This toothed wheel drives one of two rubber-covered belts on a solar panel washing robot, at 60 rpm and 25 N m peak, in water and from 0 to 40 °C; the yearly need is 600, with no money for special cutters. Its axis is 63.4 mm above the glass, and the T10 belt, 90 wide, has its cords 6.1 above the glass, teeth 2.5 high and a central guide rib 10 x 8. From the belt's mid-plane outward, an aluminium hub has a 62 flange that ends at -21 and a 25.94 spigot to +4, two steel sleeves of 9.525 rise from that flange 24 from the axis and end at +44.3 under bolt heads, and a 17.46 bush runs on along the shaft; the side plates are at -47 and +52.

The cords run at a radius of 57.3 mm, which at 10 mm pitch is 36 teeth. I turn the wheel from acetal rod: it needs no coating in water and weighs about half as much as aluminium.

A hob made for T10 would be a special cutter. A stock module 3 hob, shifted out by 0.8 module, leaves gaps only 5.2 mm wide at the rim, too narrow for the belt's 5.3 mm tooth. A second pass, with the blank turned by 0.9 mm on its 108 mm pitch circle, widens them to about 6.1 mm, which take it. The teeth are then topped to 112.7 mm. A central groove 12 wide and 8.75 deep clears the guide rib.

Each sleeve passes on 25 / (2 × 0.024) = 520 N. Their holes are 9.6 mm and run the whole 65 mm from the hub's flange to the outer face. The wheel is 88 wide, so the sleeves stand 0.3 proud, the bolts clamp steel, and the acetal can grow with heat. An 82 mm dish takes the hub's flange.

CAD program (build123d, mm):

```python
"""Drive wheel. z = 0 is its inner face, 44 inward of the belt's mid-plane, and z points outward; TRACK_X, WHEEL_X and HUB_X count from the robot's middle."""

from math import acos, cos, pi, radians, sin, tan
from build123d import *

SIDES = (1, -1)  # left, right
BELT_PITCH = 10
CORD = 0.925
RIB_H = 8
GUIDE_W = 12
TRACK_X, WHEEL_W, WHEEL_TEETH = 186, 88, 36
HOB_MODULE, HOB_SHIFT, HOB_BACKLASH = 3, 0.8, 0.9  # a stock hob, so shifted, cuts gaps that take the T10 tooth in two passes, 0.9 apart on the pitch circle
WHEEL_X = TRACK_X - WHEEL_W / 2
DRIVE_R = WHEEL_TEETH * BELT_PITCH / 2 / pi
WHEEL_D = 2 * (DRIVE_R - CORD)
HUB_X = 145
HUB_L = 45
HUB_D = 26
HUB_FLANGE = 20
WHEEL_DISH_D = 82
WHEEL_BOLT_R = 24
WHEEL_BOLT_TURN = -20
SLEEVE_HOLE = 9.6
WHEEL_HOLES = [(e * WHEEL_BOLT_R * cos(radians(WHEEL_BOLT_TURN)), e * WHEEL_BOLT_R * sin(radians(WHEEL_BOLT_TURN))) for e in SIDES]
GUIDE_AT = ((WHEEL_W - GUIDE_W) / 2, (WHEEL_W + GUIDE_W) / 2)
WHEEL_STEPS = [(WHEEL_D, GUIDE_AT[0]), (WHEEL_D - 2 * RIB_H - 1.5, GUIDE_AT[1]), (WHEEL_D, WHEEL_W)]
WHEEL_BORE = [(WHEEL_DISH_D, HUB_X + HUB_FLANGE - WHEEL_X, 0.5), (HUB_D, HUB_X + HUB_L + 4 - WHEEL_X, 0.8), (18, WHEEL_W)]


def outline(points, plane=Plane.XY):
    return plane * Face(Wire.make_polygon([Vector(*p) for p in points]))


def stepped(start, steps, bore=False):
    """Radius and height of each corner along a shaft or a bore; a step's chamfer breaks its free edges, but not those of a groove."""
    points, way = [], -1 if bore else 1
    grooves = [k for k in range(1, len(steps) - 1) if all(way * (steps[n][0] - steps[k][0]) > 0 for n in (k - 1, k + 1))]
    for k, (d, end, *edge) in enumerate(steps):
        c = edge[0] if edge else 0
        first, last = (c if not 0 <= n < len(steps) or n not in grooves and way * (d - steps[n][0]) > 2 * c else 0 for n in (k - 1, k + 1))
        points += [(d / 2 - way * first, start)] * bool(first) + [(d / 2, start + first), (d / 2, end - last)] + [(d / 2 - way * last, end)] * bool(last)
        start = end
    return points


def half_section(outside, inside=None):
    inside = inside or [(0, outside[0][1]), (0, outside[-1][1])]
    return outline(outside + inside[::-1], Plane.XZ)


CUT = Mode.SUBTRACT


def wheel_gap():
    """One tooth gap of the drive wheel, as a 20 degree hob leaves it after both passes."""
    pitch = HOB_MODULE * WHEEL_TEETH / 2
    base, root = pitch * cos(radians(20)), pitch + HOB_MODULE * (HOB_SHIFT - 1.25)
    involute = lambda r: tan(acos(base / r)) - acos(base / r)
    half = lambda r: (HOB_MODULE * (pi / 2 - 2 * HOB_SHIFT * tan(radians(20))) + HOB_BACKLASH) / 2 / pitch - involute(pitch) + involute(r)
    at = lambda r, way: Vector(r * cos(half(r)), way * r * sin(half(r)))
    edges = [Edge.make_three_point_arc(at(root, -1), (root, 0), at(root, 1)), Edge.make_line(at(DRIVE_R, -1), at(DRIVE_R, 1))]
    return Face(Wire(edges + [Edge.make_three_point_arc(at(root, way), at(DRIVE_R - 2, way), at(DRIVE_R, way)) for way in SIDES]))


with BuildPart() as p:
    revolve(half_section(stepped(0, WHEEL_STEPS), stepped(0, WHEEL_BORE, True)), Axis.Z)
    with BuildSketch():
        with PolarLocations(0, WHEEL_TEETH):
            add(wheel_gap())
        with Locations(*WHEEL_HOLES):
            Circle(SLEEVE_HOLE / 2)
    extrude(amount=WHEEL_W, dir=(0, 0, 1), mode=CUT)

result = p.part
```
